Design the lower edge member of a lathe's sliding door, 1,180 mm wide and about 130 kg, which rolls along a rail on the sill. Heights are counted from the sill. The rail is 16 mm high, and its front face lies 20 mm behind the door's outer face. Two bought rollers run on it with their axes at 36 mm, each 300 mm in from an end of the door; each has an M10 stud with 11 mm of thread and may have to carry 1,000 N. The door's 2.5 mm steel skin ends at 65 mm and is welded on there, flush outside. Coolant and chips reach this area. Production is 20 doors a year.

The thin skin can't hold a roller stud, so the door needs a solid edge. A folded channel would need welded nuts, while flat bar takes the thread directly. I cut it from 12 mm S235 plate, just thick enough to take all 11 mm of the stud. It leaves 8 mm to the rail behind it.

The bar is 1,180 mm long and 57 mm high, from 8 mm above the sill to the skin's edge at 65 mm. The two M10 threads lie close to mid height, with about 23 mm of steel above and below each.

The ends overhang the rollers by 300 mm. If the bar alone carried the door's 1.1 N/mm there, the moment would be 1.1 × 300²/2 = 49,500 N mm, and 49,500/6,500 mm³ gives 8 MPa. The bar is far stiffer than the load needs; the stud's thread sets its thickness. It is powder-coated together with the welded door.

CAD program (OpenSCAD, mm):

```openscad
// Door bar. Heights (z) are counted from the floor, 1,410 mm below the sill;
// x points out of the door's outer face, and y runs along the rail.

$fn = 96;

SILL = 1410;
DOOR_X = 868;
DOOR_Y = [200, 1380];
DOOR_BAR_Z = [1418, 1475];
DOOR_BAR_T = 12;
TRACK = 16;
ROLLER_D = 40;
ROLLERS = [DOOR_Y[0] + 300, DOOR_Y[1] - 300];
ROLLER_HOLE_D = 10;
eps = 0.01;

module block(xs, ys, zs) {
    translate([xs[0], ys[0], zs[0]])
        cube([xs[1] - xs[0], ys[1] - ys[0], zs[1] - zs[0]]);
}

module roller_holes() {
    for (y = ROLLERS)
        translate([DOOR_X - DOOR_BAR_T - eps, y, SILL + TRACK + ROLLER_D / 2])
            rotate([0, 90, 0])
                cylinder(d = ROLLER_HOLE_D, h = DOOR_BAR_T + 2 * eps);
}

difference() {
    block([DOOR_X - DOOR_BAR_T, DOOR_X], DOOR_Y, DOOR_BAR_Z);
    roller_holes();
}
```
